A square welded tower carries a large robotic arm indoors, and this is one of its four corner legs. Take the top of the floor plate as datum: the leg stands on it and the deck rests on the leg 3,590 mm higher. Leg centres form a 1,600 mm square. On two adjacent sides, horizontal beams 300 mm wide and high butt against the leg, centred at 1,645 and 3,440 mm. With the arm stretched over one corner the leg takes 220 kN in compression; over the opposite corner it is pulled. Four are needed a year.

The leg needs two closed sides as wide as the beams, and enough section for 220 kN either way. A 300 x 300 x 8 square hollow section in S355 gives both, and it welds readily to the plate, the beams and the deck. Its rounded corners leave only 260 mm of each side flat, so the upright walls of a square-cut beam end over the radius, with a gap of 4 mm at their inner face and 20 mm at their outer. A plain fillet can't close that: these two edges of each beam get a flare-bevel groove weld, filled flush with the beam's side. An I-section would offer only an open side to one of the two beams.

The area is 9,120 mm², so the stress is 220,000 / 9,120 = 24 MPa. Buckling isn't close: pinned at both ends, the full length has an Euler load of about 21 MN, so it would yield first. The beam width sets the section, not strength.

The leg is sawn square at both ends to 3,590 mm and has no holes or other cuts. The corners keep the 20 mm outside radius of the stock.

CAD program (build123d, mm):

```python
"""Tower leg. It stands on z = 0, the top of the floor plate."""

from types import SimpleNamespace as Sizes
from build123d import *

FLOOR = Sizes(wide=2300, t=40, window=1100, pitch=525, anchor=36, r=60)
TOWER = Sizes(wide=1900, top=3670, box=300, wall=8, r=20, deck=40, hole=1300)
LEG_L = TOWER.top - TOWER.deck - FLOOR.t


def slab(long, wide, r, z0, z1, mode=Mode.ADD):
    with BuildSketch(Plane.XY.offset(z0)) as outline:
        RectangleRounded(long, wide, r)
    extrude(outline.sketch, z1 - z0, mode=mode)


long = LEG_L

with BuildPart() as bar:
    slab(TOWER.box, TOWER.box, TOWER.r, 0, long)
    slab(TOWER.box - 2 * TOWER.wall, TOWER.box - 2 * TOWER.wall, TOWER.r - TOWER.wall, 0, long, Mode.SUBTRACT)

result = bar.part
```
